Hold two batteries down in a machine that bounces over kerbs and works on 25 degree banks. They stand side by side on a rubber mat in a steel tray.

From the tray's floor, at the middle of the pair: the batteries reach 98 mm up and 98 mm to each side, and are 151 front to back. Their terminals are 14 mm across and 3 high, 62 mm ahead of the middle, and are live. M6 bolts go down through the tray into the deck, 117 mm to each side; the tray ends at 128. Foam pads will sit between your piece and the batteries, squeezed to 4 mm on top and at the sides. The top pads are centred 84 mm out. A small radio receiver, 47 × 26 mm, needs a flat place on top.

The pair weighs 7.2 kg; count on 3 g upward. The yearly quantity is 400.

Metal near live terminals is the main risk, so width comes first. A strap 50 mm wide across the middle stays 30 mm clear of them and still gives the receiver a seat.

It is a hat shape in 1.52 mm DC01, laser cut and folded four times. The legs are 204 mm apart inside and the bridge's underside is 102 mm up, which leaves 4 mm all round for the squeezed foam.

At 3 g the batteries lift with 212 N, half on each side. The pads press only 19 mm from the legs, so the bridge sees at most 106 × 19 / 19.3 = 104 MPa. The same load in the middle of the span would bend it far more. The feet reach out to 128 mm, the tray's edge, with a 6.6 mm hole at 117. From leg to bolt is 14.2 mm, which gives 106 × 14.2 / 16.7 = 90 MPa beside the hole.

The part in CadQuery (millimetres):

```python
"""Battery strap. Its feet lie on z = 0, on the tray."""

import cadquery as cq

SIDES = (-1, 1)
SKIN_T = 1.52
CLEAR = {3: 3.4, 4: 4.5, 5: 5.5, 6: 6.6, 8: 9, 10: 11}  # clearance holes, by thread
BATTERY = (98, 151, 95)
BATTERY_X = 49
PAD_T = 3
FOAM_GAP = 4
TRAY_W = 256
STRAP_W = 50
STRAP_BOLT_X = 117
BATTERY_Z = SKIN_T + PAD_T
STRAP_Z = BATTERY_Z + BATTERY[2] + FOAM_GAP  # top of the bridge above z = 0

t = SKIN_T
x = BATTERY_X + BATTERY[0] / 2 + FOAM_GAP  # inner face of the legs

# right half of the section, from the underside of the bridge round to its top
half = [
    (x, STRAP_Z - t),
    (x, 0),
    (TRAY_W / 2, 0),
    (TRAY_W / 2, t),
    (x + t, t),
    (x + t, STRAP_Z),
]
hat = half + [(-px, pz) for px, pz in reversed(half)]

strap = (
    cq.Workplane("XZ")
    .polyline(hat)
    .close()
    .extrude(STRAP_W / 2, both=True)
    # inside of the folds, then outside
    .edges("|Y exc (<X or >X or <Z or >Z)")
    .fillet(t)
    .edges("(|Y and (<Z or >Z)) exc (<X or >X)")
    .fillet(2 * t)
)

bolts = (
    cq.Workplane("XY", origin=(0, 0, -t))
    .pushPoints([(s * STRAP_BOLT_X, 0) for s in SIDES])
    .circle(CLEAR[6] / 2)
    .extrude(3 * t)
)

result = strap.cut(bolts)
```
